Exhaust gas must leave a cargo drone's silencer through the side of its body, clear of the people and cargo beside it. The silencer's outlet is a 60 mm tube that ends 325 mm from the aircraft's middle and points straight outward. A band clamp 44 mm long joins the two butted ends. The side panel stands at 367 mm, with a 90 mm hole on the same axis, through which the piece is fitted from outside. About 0.5 m³/s of gas at 600 °C and 0.4 kg/m³ flows through it, and the whole exhaust may lose 0.2 bar. Rain gets in when it is parked. We need 40 a year.

The clamp wants equal ends, so the pipe is 60 mm tube with a 1.5 mm wall, in stainless 304 against heat and rain. Its 57 mm bore has 2,550 mm², and the gas runs at 0.5 / 0.00255 = 196 m/s. That is a velocity head of 0.08 bar, within what the exhaust may lose.

The first straight is 90 mm. It holds its half of the clamp and passes the panel before the bend begins, 48 mm outside. So the pipe slides in straight, with 15 mm of air all round it in the hole.

Then one bend of 35° turns the gas down, and rain runs out instead of into the silencer. Its radius is 120 mm, twice the diameter, which a mandrel bender makes without wrinkles. A 60 mm straight gives the bender something to grip and ends the pipe.

The model, in build123d:

```python
"""Tail pipe. The origin is the middle of its clamped end, 325 mm from the aircraft's middle; x points straight outward and y down."""

from typing import NamedTuple
from build123d import *

TAIL_TUBE = (60, 0, 1.5)
TAIL_STRAIGHTS = (90, 60)
TAIL_BEND = 35
TAIL_R = 120


class Run(NamedTuple):
    """A bent tube in the x y plane, from the origin along x: straights, and between them bends to the left."""

    stock: tuple
    straights: tuple
    bends: tuple
    radius: float


TAIL_RUN = Run(TAIL_TUBE, TAIL_STRAIGHTS, (TAIL_BEND,), TAIL_R)
run = TAIL_RUN

d, _, wall = run.stock
with BuildPart() as piece:
    with BuildLine() as path:
        leg = Line((0, 0), (run.straights[0], 0))
        for angle, straight in zip(run.bends, run.straights[1:]):
            arc = JernArc(leg @ 1, leg % 1, run.radius, angle)
            leg = Line(arc @ 1, arc @ 1 + (arc % 1) * straight)
    with BuildSketch(Plane.YZ) as section:
        Circle(d / 2)
        Circle(d / 2 - wall, mode=Mode.SUBTRACT)
    sweep(section.sketch, path.line)

result = piece.part
```
